- Holds 0.42 L of unpressurised oil round the 58 mm cylinder of a hand-pumped jack. Heights are from the jack's underside.
- Foot: slips over a collar 94.6 mm across that rises from a ledge at 18 to 27 mm. An O-ring of 3.1 mm cord, in a groove 90 mm across at 23 mm, stands at 96.2 mm and must seal.
- Top: rests on the cylinder's flat end, 52 to 58 mm across, at 195.5 mm. An M52 nut passes through and clamps it with 29 kN over a copper washer 59.9 mm across. The cylinder's head is 65 mm across.
- Filling: a rubber plug for an 8 mm hole, at the rear, 125 mm up; this sets the oil level.
- A carrying loop joins the side at 49.5 and 144.5 mm and carries 100 N.
- The pump beside it leaves 114 mm across.
- Damp workshop; 3,000 a year.

One drawn cup has no seam that could leak, and 3,000 a year can carry the drawing tools. I use 1.5 mm DC01, which draws well, with radii of 18 mm at the shoulder and 6 mm at the crown.

The side is 98 mm outside and 95 mm inside. Round the 58 mm cylinder that leaves 44.5 cm², so the 94 mm from the collar's top to the fill hole's lower edge hold 0.42 L.

At the foot, the 95 mm bore squeezes the O-ring's cord from 3.1 to 2.5 mm. The mouth is turned out to 97 mm, wider than the ring stands, so it slides over without cutting it. The rim ends 0.8 mm above the ledge. All the clamping therefore goes through the crown, and small errors in length do no harm.

The crown has a 53 mm hole for the nut's thread and is flat to about 60 mm, under the whole washer. On the cylinder's end it bears 29 kN / 436 mm² = 67 MPa.

The model, in build123d:

```python
"""Reservoir shell."""

from build123d import *

LEDGE_Z = 18
SHELL_D, SHELL_SHOULDER, SHELL_TOP, SHELL_CROWN_D, SHELL_BLEND, SHELL_LIP_R = 98, 182, 197, 65, 18, 6
SHELL_T, SHELL_NECK_D = 1.5, 53
SHELL_MOUTH_D, SHELL_LEAD = 97, 2.2  # the lead-in opens wider than the base's O-ring stands
SHELL_END_PLAY = 0.8  # over the base's ledge, so that the shell's length doesn't matter
FILL_D = 8
FILL_Z = 125
SHELL_Z = LEDGE_Z + SHELL_END_PLAY
ON_BASE = (Align.CENTER, Align.CENTER, Align.MIN)


def shell_cup():
    """The shell before it is pierced, at its height in the jack."""
    with BuildPart() as shell:
        with BuildSketch(Plane.XZ) as half:
            Polygon((0, SHELL_Z), (SHELL_D / 2, SHELL_Z), (SHELL_D / 2, SHELL_SHOULDER), (SHELL_CROWN_D / 2, SHELL_TOP), (0, SHELL_TOP), align=None)
            fillet(half.vertices().group_by(Axis.Y)[1], SHELL_BLEND)
            fillet(half.vertices().group_by(Axis.Y)[-1].sort_by(Axis.X)[-1], SHELL_LIP_R)
        revolve(axis=Axis.Z)
        offset(amount=-SHELL_T, openings=shell.faces().sort_by(Axis.Z)[0])
    return shell.part


with BuildPart() as shell:
    add(shell_cup())
    with Locations((0, 0, SHELL_TOP)):
        Hole(SHELL_NECK_D / 2)
    with Locations((0, 0, SHELL_Z)):
        Cone(SHELL_MOUTH_D / 2, SHELL_D / 2 - SHELL_T, SHELL_LEAD, align=ON_BASE, mode=Mode.SUBTRACT)
    with BuildSketch(Plane.XZ):
        with Locations((0, FILL_Z)):
            Circle(FILL_D / 2)
    extrude(amount=-SHELL_D, mode=Mode.SUBTRACT)

result = shell.part
```
